- A collar round the top of a ducted fan. It carries the inlet lip and two small servos, and helps to keep the duct round.
- Datum: the duct's axis. z runs up it, x and y across it.
- Duct: 0.5 mm sheet, 121 mm outside, with holes for two 2 mm dowels at z 40, at 20 and 200 degrees from x.
- Lip: sits at z 45, 145 mm outside, on four screws from below at radius 66.7, on the x and y axes.
- Servos: one on each side in y. Outputs point inward at x 24, z 18, and the lugs' seats are 72 mm from the axis. Bodies are 12 x 23 mm, from z 12 to 35. The 2.2 mm tapping screws sit at z 9.7 and 37.3.
- Loads: about 22 N of lift from the lip, and 0.2 N m from each servo. Vibration and fuel spray.
- Six a year.

Lip seat, servo brackets and collar all have to agree in position, so I make them one piece. At six a year, PA12 printed in powder gives that shape without tooling, and it stands up to fuel.

The ring runs from z 36 to 45 as a channel, with a 1.5 mm floor and 1.2 mm walls. That is stiff for its mass. It is open at the top, so powder falls out, and the lip then closes it. The finished bore, 121.1 mm, clears the duct by 0.05 mm, close enough to hold thin sheet round. Printing alone won't give that: it holds a bore of this size only to about 0.4 mm, so a ring printed at 121.1 mm may jam or sit loose. The bore is therefore drawn at 120.6 mm, which comes out at 121.0 mm at most, and is sanded out to 121.1 mm to fit the duct. The inner wall is drawn 1.45 mm thick, so that sanding leaves it 1.2 mm. Solid 10 mm posts take the lip's screws.

Two dowels set the ring's height and angle, because the servos' outputs must face shafts inside the duct. They also share the lip's 22 N with the glue.

Each servo sits in a 4 mm frame with 0.2 mm of room or more round its body, except at the screw bosses. These bulge 0.1 mm into the opening at each end and leave only 0.1 mm, less than printing can hold, so they must be filed flush with the frame before the servo goes in. Its torque puts only 0.2 / 0.0276 = 7 N on a screw, in bosses 7.5 mm deep.

CAD program (FreeCAD, mm):

```python
"""Fan ring. The flange under the lip, with the seats of the throttle and mixture servos."""

import FreeCAD as App
import Part
from FreeCAD import Vector
from math import cos, radians, sin

SIDES = (-1, 1)  # toward -y, toward +y
CLEAR = {2: 2.2, 2.5: 2.7, 3: 3.2, 4: 4.3, 6: 6.4}
PILOT = {2.2: 1.7, 2.9: 2.3}  # for tapping screws
DUCT_BORE = 120
DUCT_WALL = 0.5
DUCT_R = DUCT_BORE / 2 + DUCT_WALL
RING_D, RING_Z, RING_SCREW_R = 145, (36, 45), 66.7
RING_DOWELS, RING_DOWEL_Z, DOWEL_HOLE = (20, 200), 40, 2.05
RING_STOCK = 0.25  # printed inside the bore, and sanded out to fit the duct
CARB_X = 24
CARB_Z = 18
CARB_SERVO_Y = 74
SERVO_X = (-6, 17)
SERVO_W = 12
SERVO_HOLES = (-8.3, 19.3)
SERVO_LUG = 2


def polar(r, angle):
    return r * cos(radians(angle)), r * sin(radians(angle))


def pin(d, start, end):
    reach = end - start
    return Part.makeCylinder(d / 2, reach.Length, start, reach)


def slab(x, y, z):
    (x0, x1), (y0, y1), (z0, z1) = sorted(x), sorted(y), sorted(z)
    return Part.makeBox(x1 - x0, y1 - y0, z1 - z0, Vector(x0, y0, z0))


def about(middle, size):
    return middle - size / 2, middle + size / 2


def outline(corners, y=0):
    """A face across y, from its (x, z) corners."""
    points = [Vector(x, y, z) for x, z in corners]
    return Part.Face(Part.makePolygon(points + points[:1]))


def turned(corners):
    """Revolves (radius, z) corners about z."""
    return outline(corners).revolve(Vector(0, 0, 0), Vector(0, 0, 1), 360)


def radial(angle, r, z):
    return Vector(*polar(r, angle), z)


(z0, z1), inside, outside = RING_Z, DUCT_R + 0.05, RING_D / 2
face, low = CARB_SERVO_Y - SERVO_LUG, CARB_Z + SERVO_HOLES[0] - 3.2

part = turned([(inside - RING_STOCK, z0), (outside - 1, z0), (outside, z0 + 1), (outside, z1), (outside - 1.2, z1), (outside - 1.2, z0 + 1.5),
               (inside + 1.2, z0 + 1.5), (inside + 1.2, z1), (inside - RING_STOCK, z1)])

for s in SIDES:
    seat = outline([(CARB_X + x, z) for x, z in ((-4, low), (4, low), (9.5, low + 4.5), (9.5, z1), (-9.5, z1), (-9.5, low + 4.5))], s * face)
    seat = seat.extrude(Vector(0, -s * 4, 0))
    window = slab(about(CARB_X, SERVO_W + 0.5), (s * (face - 5), s * (face + 1)),
                  (CARB_Z + SERVO_X[0] - 0.2, CARB_Z + SERVO_X[1] + 0.2))
    part = part.fuse(seat.cut(window)).removeSplitter()
    part = part.fuse(slab(about(CARB_X, 19), (s * 61, s * face), RING_Z)).removeSplitter()
    for x in SERVO_HOLES:
        ends = [Vector(CARB_X, s * y, CARB_Z + x) for y in (face, face - 7.5)]
        part = part.fuse(pin(4.4, *ends)).removeSplitter()
        part = part.cut(pin(PILOT[2.2], *ends))

for angle in (0, 90, 180, 270):
    ends = [radial(angle, RING_SCREW_R, z) for z in RING_Z]
    part = part.fuse(pin(10, *ends)).removeSplitter()
    part = part.cut(pin(CLEAR[3], *ends))

for angle in RING_DOWELS:  # two dowels set its height and its angle on the duct
    part = part.fuse(pin(6, radial(angle, inside + 0.5, RING_DOWEL_Z), radial(angle, outside - 0.6, RING_DOWEL_Z))).removeSplitter()
    part = part.cut(pin(DOWEL_HOLE, radial(angle, inside - 1, RING_DOWEL_Z), radial(angle, outside + 1, RING_DOWEL_Z)))

result = part.removeSplitter()
Part.show(result)
```
